People pull a welding-wire feeder of 30 kg over shop floors and sills, and bump it into things. It needs something to pull by that also guards the edges of its front. The feeder runs on four castors. Its floor is a steel sheet 2 mm thick and 208 mm wide, and the guard stands on it with its centre line 18 mm behind the front edge. Between its two sides fits a front panel 160 mm wide, which rises straight for 180 mm, leans back by 25° for another 186 mm and ends in a level flange that runs 36 mm to the rear. A gloved hand must fit above the panel. Reckon with a pull of 200 N at the top. Yearly need: 200.

One bent tube can be both handle and guard. I use mild steel tube of 20 × 2 mm, welded to the floor at both feet and powder-coated.

The legs stand 180 mm apart, so the 160 mm panel just fits between them. They follow it: 180 mm straight up, then 25° back for 268 mm. That puts the top bar's centre 74 mm above the panel's flange, and leaves 64 mm for a gloved hand.

The bar is 423 mm above the floor sheet. A pull of 200 N puts 200 × 0.423 / 2 = 42 N m into each leg's foot. With a section modulus of 464 mm³ that is 91 MPa, well within mild steel. The 2 mm floor sheet under the feet is the weaker place, and alone it is too weak. Its edges are folded down 19 mm, and with them half the floor has 212 mm³ and would see 200 MPa. But the load must first cross the flat sheet round the foot. Even if half the floor's width of that bends with each leg, its section modulus is 104 × 2² / 6 = 69 mm³, and 42 N m makes that 610 MPa, where mild steel yields at 235 MPa. So each leg runs on for 2 mm through the sheet, stands on a steel plate of 60 × 92 × 6 mm between the sheet and the front castor, and is welded to both. Less two 6.6 mm holes for the castor's screws, the plate has 281 mm³ and sees 150 MPa. The welded joint must still be tested.

I ask the designer of the feeder's base for these two plates, and for a hole in the sheet for each leg. It is 20.5 mm wide and 24 mm long, so that the weld reaches the plate in front of the leg and behind it. Behind the leg the weld must be ground flush with the sheet, for the nut of a castor's screw comes over its edge. The rear castors need 6 mm of packing, to keep the floor level. All the castors' screws become M6 × 20, for they clamp 10 mm instead of 4 mm. The feeder then stands 6 mm higher, so the hitch plates that hold it to its cart must be welded on 6 mm lower.

All four bends have the same 32 mm radius on the centre line, so the bender needs one die and one set-up.

CAD program (FreeCAD, mm):

```python
"""Feeder hoop. z = 0 lies 101 mm below the top of the feeder's floor sheet and 6 mm above the shop floor; y = 0 is that sheet's front edge."""

import math

import FreeCAD as App
import Part
from FreeCAD import Vector

SHEET = 2

FEEDER_CASTOR_HEIGHT = 99
FEEDER_Z = FEEDER_CASTOR_HEIGHT + SHEET
HOOP_D, HOOP_WALL, HOOP_R, HOOP_W, HOOP_Y, HOOP_RISE, HOOP_SLANT, HOOP_LEAN = 20, 2, 32, 180, 18, 180, 268, 25
SLANT = App.Placement(
    Vector(0, HOOP_Y, FEEDER_Z + HOOP_RISE), App.Rotation(Vector(1, 0, 0), 90 - HOOP_LEAN)
)  # the leaning part of the front; y runs up it


def fillet_polyline(points, radius):
    edges = []
    start = points[0]
    for before, corner, after in zip(points, points[1:], points[2:]):
        u = (before - corner).normalize()
        v = (after - corner).normalize()
        half = u.getAngle(v) / 2
        setback = radius / math.tan(half)
        arc_start = corner + u * setback
        arc_mid = corner + (u + v).normalize() * (radius / math.sin(half) - radius)
        arc_end = corner + v * setback
        edges.append(Part.LineSegment(start, arc_start).toShape())
        edges.append(Part.Arc(arc_start, arc_mid, arc_end).toShape())
        start = arc_end
    edges.append(Part.LineSegment(start, points[-1]).toShape())
    return Part.Wire(edges)


def make_feeder_hoop():
    knee, top = SLANT.Base, SLANT.multVec(Vector(0, HOOP_SLANT, 0))
    # Each foot passes through the floor sheet and stands on a plate under it
    left = [Vector(-HOOP_W / 2, 0, 0) + p for p in (Vector(0, HOOP_Y, FEEDER_Z - SHEET), knee, top)]
    path = fillet_polyline(left + [p + Vector(HOOP_W, 0, 0) for p in left[::-1]], HOOP_R)
    outer, inner = [
        path.makePipeShell([Part.Wire(Part.makeCircle(r, left[0], Vector(0, 0, 1)))], True, False)
        for r in (HOOP_D / 2, HOOP_D / 2 - HOOP_WALL)
    ]
    return outer.cut(inner)


result = make_feeder_hoop()
Part.show(result)
```
